The swinging half of a torch clamp: it presses a welding torch's barrel into a fixed half, and opens to let the torch out.

Datum: the barrel's axis, along x; this half lies toward −y; z up.

- Hinge: a 5 mm spring pin (ISO 8752), 30 mm long, along x at y 0, z −33, held fast in the fixed half's tongue, which is 10.8 mm wide and lies below z −24. The fixed half is 30 mm wide.
- Screw: an M6 wing screw along y at z 30, threaded into the fixed half, whose lug face lies at y +1.5. It is 30.6 mm across its wings, whose tips start 9 mm above its seat.
- An insulating half shell, 29.95 mm outside and 33 long, is glued in.
- Barrels of 20 to 26 mm. The halves are parallel at 21 mm; at 26 mm this half leans out by about 10°.

The torch weighs 3 kg. Spatter and gloves. Yearly need: 400.

At 10° of lean the lug drops about 2 mm against the screw and tilts with it. A round 6.6 mm hole would bind, so the screw passes through a slot of that width, open at the top. The same screw clamps small and large barrels, so the shoulder below the lug lies low, with its two corners at z 18 and 11. If it were 3 mm higher, the wings would strike it: about 0.5 mm before the screw seats on a 21 mm barrel, and nearly 2 mm before on a 20 mm one. Here they clear it by about 1.6 mm on a 20 mm barrel, and 5 mm of wall is left round the bore.

The lower end is a fork with an 11 mm gap and two cheeks of 9.5 mm, set wide to resist twist. A 5 mm spring pin measures 5.4 to 5.6 mm when free and opens out on both sides of the tongue, so in a 5.2 mm hole the cheeks would grip it and the jaw would turn stiffly. The hole is therefore 5.7 mm, and the jaw turns on the fixed pin.

The lug's face stands 1.5 mm off the middle plane. With the fixed half's 1.5 mm this leaves 3 mm, of which a 20 mm barrel uses about 2 mm.

Nothing is fixed to the back, so it lies 20 mm from the axis and leaves 5 mm behind the 30 mm bore.

The profile is milled from one side of a 6061-T6 bar; disc cutters make the fork and slot.

CAD program (FreeCAD, mm):

```python
"""Clamp jaw."""

import math
import FreeCAD as App
import Part
from FreeCAD import Vector

X = Vector(1, 0, 0)
CLEAR = {3: 3.4, 4: 4.5, 5: 5.5, 6: 6.6, 8: 9.0}
CLAMP_W = 30
CLAMP_BORE = 30
CLAMP_HINGE = -33
CLAMP_SCREW_Z = 30
CLAMP_LUG = 9


def outline(points, x):
    """A polygon of (y, z, radius) corners, across X at x; the third number rounds that corner."""
    corners = [Vector(x, y, z) for y, z, r in points]
    arcs = []
    for i, p in enumerate(corners):
        r = points[i][2]
        to_last = (corners[i - 1] - p).normalize()
        to_next = (corners[(i + 1) % len(corners)] - p).normalize()
        half = to_last.getAngle(to_next) / 2
        reach = r / math.tan(half)
        middle = (to_last + to_next).normalize() * (r / math.sin(half) - r)
        arcs.append((p + to_last * reach, p + middle, p + to_next * reach))
    edges = []
    for i, (start, middle, end) in enumerate(arcs):
        edges.append(Part.Arc(start, middle, end).toShape())
        edges.append(Part.LineSegment(end, arcs[(i + 1) % len(arcs)][0]).toShape())
    return Part.Face(Part.Wire(edges))


def rod(start, way, d, length):
    return Part.makeCylinder(d / 2, length, start, way)


def block(xs, ys, zs):
    return Part.makeBox(abs(xs[1] - xs[0]), abs(ys[1] - ys[0]), abs(zs[1] - zs[0]), Vector(min(xs), min(ys), min(zs)))


TONGUE, CLAMP_WAIST, HINGE_HOLE = 11, -24, 5.7  # the spring pin opens out to 5.6 at most beside the tongue


def clamp_half(s, back, shoulder=21):
    """Half of the torch clamp, on the s * y side of its bore, with its lug and hinge eye; the lug rises from the shoulder's height."""
    points = [
        (1.5, CLAMP_SCREW_Z + 7, 1),
        (CLAMP_LUG, CLAMP_SCREW_Z + 7, 3),
        (CLAMP_LUG, shoulder, 4),
        (back, shoulder - 7, 3),
        (back, -14, 3),
        (8, CLAMP_WAIST, 4),
        (8, CLAMP_HINGE - 7, 4),
        (-6, CLAMP_HINGE - 7, 4),
        (-6, CLAMP_HINGE + 5.5, 4),
        (1.5, CLAMP_HINGE + 5.5, 3.3),
    ]
    profile = outline([(s * y, z, r) for y, z, r in points], -CLAMP_W / 2)
    piece = profile.extrude(X * CLAMP_W)
    return piece.cut(rod(Vector(-CLAMP_W, 0, 0), X, CLAMP_BORE, 2 * CLAMP_W))


def make_clamp_jaw():
    jaw = clamp_half(-1, 20, 18)  # the low shoulder clears the screw's wings
    jaw = jaw.cut(block((-TONGUE / 2, TONGUE / 2), (-CLAMP_W, CLAMP_W), (CLAMP_WAIST, 2 * CLAMP_HINGE)))
    jaw = jaw.cut(rod(Vector(-CLAMP_W, 0, CLAMP_HINGE), X, HINGE_HOLE, 2 * CLAMP_W))
    jaw = jaw.cut(block((-CLEAR[6] / 2, CLEAR[6] / 2), (-CLAMP_W, 0), (CLAMP_SCREW_Z - CLEAR[6] / 2, 2 * CLAMP_SCREW_Z)))
    return jaw


result = make_clamp_jaw()
Part.show(result)
```
